Sixteen of these in every spotlight, 48,000 a year, form the friction hinges of its barn doors.

- Each leaf turns on an unpainted steel wire, 4 mm thick. The leaf is 1 mm sheet, and its middle plane passes through the wire's axis. It starts 5 mm from that axis.
- The pieces work in pairs, one on each face of the leaf, pinching the wire between them. An M3 screw, 13 mm from the axis, pulls both tight on the leaf. Its head is 5.6 mm across.
- Two pairs hold a leaf of 40 g whose weight acts 55 mm out. It must stay at any angle, yet move with less than 10 N at its tip, 102 mm out.
- The grip must last as the wire wears.
- When the leaf is folded, a fixed screw head begins 18.2 mm from the axis, and the piece must end before it.
- Warm, dry surroundings.

Friction that survives wear needs a spring with some travel. The piece is a leaf spring in 0.8 mm steel, 14 wide, with a curved seat of the wire's own radius. It is formed 0.4 mm too close, so the wire always springs it open.

The free arm is 10 to 13 mm long, from the edge of the screw head or from its axis. 3EI/L³ × 0.4 mm then gives 70 to 140 N, say 100. Friction of 0.2 on two pairs makes 2 × 2 × 0.2 × 100 × 2 mm = 160 N·mm, or 1.6 N at the tip. The leaf's weight needs about 22 N·mm.

With the shorter arm the bending stress reaches about 970 MPa. Soft C45 would take a set, so the clip is formed soft and then hardened to spring temper.

The seat wraps 45 degrees past its crown and ends in a short straight lip. The tab stops at 18 mm, just short of the fixed screw head. The number made pays for a stamping die.

CAD program (FreeCAD, mm):

```python
"""Clip. A leaf spring, unloaded. Two are screwed tight to the leaf, one on each face, and pinch the bare wire with about 100 N: 2 N at the leaf's tip."""

import FreeCAD as App
import Part
from FreeCAD import Vector
from math import cos, radians, sin, tan


def polar(r, *angles):
    return [(r * cos(radians(a)), r * sin(radians(a))) for a in angles]


CLEAR = {3: 3.4, 4: 4.5, 5: 5.5, 8: 8.5}  # clearance holes
WIRE_D = 4
LEAF_T = 1
CLIP_T = 0.8
CLIP_W = 14
CLIP_L = 18
CLIP_CORNER = 2
CLIP_SCREW_AT = 13
CLIP_NECK, CLIP_WRAP, CLIP_NECK_R, CLIP_LIP = 30, 45, 1.2, 0.9  # the seat's angles before and behind its crown
CLIP_PRELOAD = 0.4  # how far the wire springs each clip open
CLIP_R, CLIP_FACE = (WIRE_D + CLIP_T) / 2, LEAF_T / 2 + CLIP_T


def clip_line():
    """On the middle of the strip, as (y, z): the tab's end, the knee, and the start, crown and end of the seat."""
    seat = [(y, z - CLIP_PRELOAD) for y, z in polar(CLIP_R, 90 - CLIP_NECK, 90, 90 + CLIP_WRAP)]
    z = CLIP_FACE - CLIP_T / 2
    return (CLIP_L, z), (seat[0][0] + (seat[0][1] - z) / tan(radians(CLIP_NECK)), z), *seat


tab, knee, start, crown, end = clip_line()
neck_r = CLIP_NECK_R + CLIP_T / 2
bend = neck_r * tan(radians(CLIP_NECK / 2))  # from the knee to where its arc begins and ends
(neck_y, neck_z), = polar(bend, 180 - CLIP_NECK)
(mid_y, mid_z), = polar(neck_r / cos(radians(CLIP_NECK / 2)) - neck_r, 90 - CLIP_NECK / 2)
(lip_y, lip_z), = polar(CLIP_LIP, 180 + CLIP_WRAP)

# points on the middle of the strip, each with the angle of the strip's normal
path = [
    (tab, 90),
    ((knee[0] + bend, knee[1]), 90),
    ((knee[0] + mid_y, knee[1] + mid_z), 90 - CLIP_NECK / 2),
    ((knee[0] + neck_y, knee[1] + neck_z), 90 - CLIP_NECK),
    (start, 90 - CLIP_NECK),
    (crown, 90),
    (end, 90 + CLIP_WRAP),
    ((end[0] + lip_y, end[1] + lip_z), 90 + CLIP_WRAP),
]


def strip_side(offset):
    """The points of the path, moved along the strip's normal."""
    points = []
    for (y, z), angle in path:
        (dy, dz), = polar(offset, angle)
        points.append(Vector(-CLIP_W / 2, y + dy, z + dz))
    return points


# around the strip: out along the top, back along the bottom
top, bottom = strip_side(CLIP_T / 2), strip_side(-CLIP_T / 2)[::-1]
curves = []
for p, following in ((top, bottom), (bottom, top)):
    curves += [
        Part.LineSegment(p[0], p[1]),
        Part.Arc(p[1], p[2], p[3]),
        Part.LineSegment(p[3], p[4]),
        Part.Arc(p[4], p[5], p[6]),
        Part.LineSegment(p[6], p[7]),
        Part.LineSegment(p[7], following[0]),
    ]
outline = Part.Wire([c.toShape() for c in curves])
clip = Part.Face(outline).extrude(Vector(CLIP_W, 0, 0))

corners = [
    e for e in clip.Edges
    if abs(e.CenterOfMass.x) > CLIP_W / 2 - 1e-6 and e.CenterOfMass.y > CLIP_L - 1e-6
]
clip = clip.makeFillet(CLIP_CORNER, corners)
clip = clip.cut(Part.makeCylinder(CLEAR[3] / 2, 2 * CLIP_FACE, Vector(0, CLIP_SCREW_AT, 0)))

result = clip
Part.show(result)
```
